- Front cover of a patrol robot's deck: roofs a laser scanner and carries a satellite antenna.
- Datum: middle of the deck's front edge, on its upper face; x forward, z up.
- Deck: 1.5 mm aluminium, 456 mm wide, to be joined flush.
- Below, a shelf 446 mm wide has its upper face at z = −79 and reaches x = 196.
- Scanner axis at x = 76; its optics are centred at z = −125 and need a clear view to 5° above the horizon over the front half.
- Antenna: flat, 150 mm across, M16 stem at x = 138.
- Its lead re-enters through an M12 gland at x = 27.5, y = 40, under a turret.
- Two M4 screws into the hull at x = 5, y = ±160.
- A 2 mm tab, to be welded inside the front, rests the hood's tip on the shelf; two M4 screws hold it from below at x = 182, y = ±120.
- Rain, sun, and the odd hand leaning on it.
- 50 a year.

Deck and hood become one welded cover, so the hood is the same 1.5 mm 5052. Folding it from one blank avoids a mould, which 50 a year wouldn't repay.

The flat top starts at the deck's full width and narrows to 170 mm at x = 236. Behind the front bend, that leaves the antenna 17.6 mm of flat metal. From the top I bend down the front and two sloping corner faces, and from the front the two flanks. Five bends leave four seams to weld. The bends stop 2 mm short of the corners where they meet, so that the sheet doesn't tear.

How low the hood may hang is set by the scanner. The front's lower edge is at z = −98 and the flanks' at −82. The worst direction is toward the ends of the front's lower edge, where 27 mm of height over 190 mm leaves 8° of clear view.

Both the flanks and the front reach below the shelf and cover its edge from rain.

CAD program (CadQuery, mm):

```python
"""Hood. x forward, z up; the brief's datum lies at x = 530, z = 710."""

import math
import cadquery as cq

CLEAR = {3: 3.4, 4: 4.5, 5: 5.5, 6: 6.6, 8: 9.0, 10: 11.0, 12: 12.5}
SKIN_T, SKIN_R, DECK_Z = 1.5, 2, 710
DECK_X = (2, 530)
DECK_FRONT_SCREWS = [(535, s * 160) for s in (-1, 1)]
HOOD_Y, HOOD_X, HOOD_LEAN, HOOD_FOOT = 228, 766, 0.45, 628
HOOD_FRONT = [(85, DECK_Z), (HOOD_Y, 688), (HOOD_Y, HOOD_FOOT), (150, 612)]  # half of its outline: y, z
GNSS_X = 668


def normal_of(points):
    return sum((a.cross(b) for a, b in zip(points, points[1:] + points[:1])), cq.Vector()).normalized()


def panels(facets, out, t, r, relief=0):
    """Works out a folded piece from the facets of its outer face; the first one looks toward out.

    Each further facet is bent from the first earlier one with which it shares an edge. Other shared edges
    are corner seams for welding.
    relief: how far a bend stops short of a corner where it meets another.
    Gives the flat panels (corners, normal) and the bends (parent, start, end, angle).
    """
    facets = [[cq.Vector(p) for p in f] for f in facets]
    count = len(facets)
    sides = lambda f: list(zip(f, f[1:] + f[:1]))
    has = lambda f, a, b: any((p - a).Length + (q - b).Length < 1e-6 for p, q in sides(f))
    if normal_of(facets[0]).dot(cq.Vector(out)) < 0:
        facets[0].reverse()
    parent = {}
    for k, facet in enumerate(facets[1:], 1):
        parent[k], a, b = next((j, a, b) for j in range(k) for a, b in sides(facets[j]) if has(facet, a, b) or has(facet, b, a))
        if has(facet, a, b):
            facet.reverse()
    normals, flats, edges = [normal_of(f) for f in facets], [], {}
    for k, (facet, n) in enumerate(zip(facets, normals)):
        lines = []
        for i, (a, b) in enumerate(sides(facet)):
            along, back = (b - a).normalized(), 0
            inward = n.cross(along)
            other = next((j for j, f in enumerate(facets) if j != k and has(f, b, a)), None)
            if other is not None:
                angle = math.atan2(n.cross(normals[other]).dot(along), n.dot(normals[other]))
                if parent.get(k) == other or parent.get(other) == k:
                    back = (r + t * (angle > 0)) * math.tan(abs(angle) / 2)
                    edges[k, other] = i, angle
                else:
                    back = t * math.tan(max(angle, 0) / 2) + 0.15
            lines.append((a + inward * back, along, inward))
        flats.append(([p + u * ((q - p).dot(w) / u.dot(w)) for (p, u, _), (q, _, w) in zip(lines[-1:] + lines[:-1], lines)], n))
    bends, ends = [], [p for k in range(1, count) for p in sides(facets[parent[k]])[edges[parent[k], k][0]]]
    for k in range(1, count):
        i, angle = edges[parent[k], k]
        a, b = sides(flats[parent[k]][0])[i]
        along = (b - a).normalized()
        low, high = sorted((p - a).dot(along) for p in sides(flats[k][0])[edges[k, parent[k]][0]])
        short = [relief * (sum((p - q).Length < 1e-6 for q in ends) > 1) for p in sides(facets[parent[k]])[i]]
        bends.append((parent[k], a + along * (max(low, 0) + short[0]), a + along * (min(high, (b - a).Length) - short[1]), angle))
    return flats, bends


def face(corners):
    return cq.Face.makeFromWires(cq.Wire.makePolygon(corners, close=True))


def folded(facets, out, t, r, **more):
    """The solid of a folded piece: its panels, and a bend of inside radius r between them."""
    flats, bends = panels(facets, out, t, r, **more)
    solids = [cq.Solid.extrudeLinear(face(corners), n * -t) for corners, n in flats]
    for parent, a, b, angle in bends:
        n = flats[parent][1]
        start, along = (a - n * (r + t), b - a) if angle > 0 else (a + n * r, a - b)
        section = face([a, b, b - n * t, a - n * t])
        solids.append(cq.Solid.revolve(section, math.degrees(abs(angle)), start, start + along))
    return cq.Workplane(obj=solids[0].fuse(*solids[1:], tol=1e-4).clean())


def other_side(facets):
    return [[(x, -y, z) for x, y, z in facet] for facet in facets]


def whole(half):
    """The facet that is symmetric about the centre plane, from its left corners."""
    return half + other_side([half[::-1]])[0]


GNSS_GLAND = (557.5, 40)  # in the hood's top, under the turret, so that the antenna's lead stays with the deck
HOOD_CORNERS = [(HOOD_X - HOOD_LEAN * (DECK_Z - z), y, z) for y, z in HOOD_FRONT]


def hood_facets():
    nose, tip, heel, _ = HOOD_CORNERS
    root, foot = (DECK_X[1], HOOD_Y, DECK_Z), (DECK_X[1], HOOD_Y, HOOD_FOOT)
    slope, flank = [root, tip, nose], [root, foot, heel, tip]
    return [whole([root, nose]), whole(HOOD_CORNERS), slope, *other_side([slope]), flank, *other_side([flank])]


HOOD_FOLD = dict(facets=hood_facets(), out=(0, 0, 1), t=SKIN_T, r=SKIN_R, relief=2)


def plain(d, points):
    """Cutters go down from the hood's top."""
    return cq.Workplane("XY", origin=(0, 0, DECK_Z)).pushPoints(points).circle(d / 2).extrude(-SKIN_T)


hood = (
    folded(**HOOD_FOLD)
    .cut(plain(16.4, [(GNSS_X, 0)]))
    .cut(plain(12.4, [GNSS_GLAND]))
    .cut(plain(CLEAR[4], DECK_FRONT_SCREWS))
)

result = hood
```
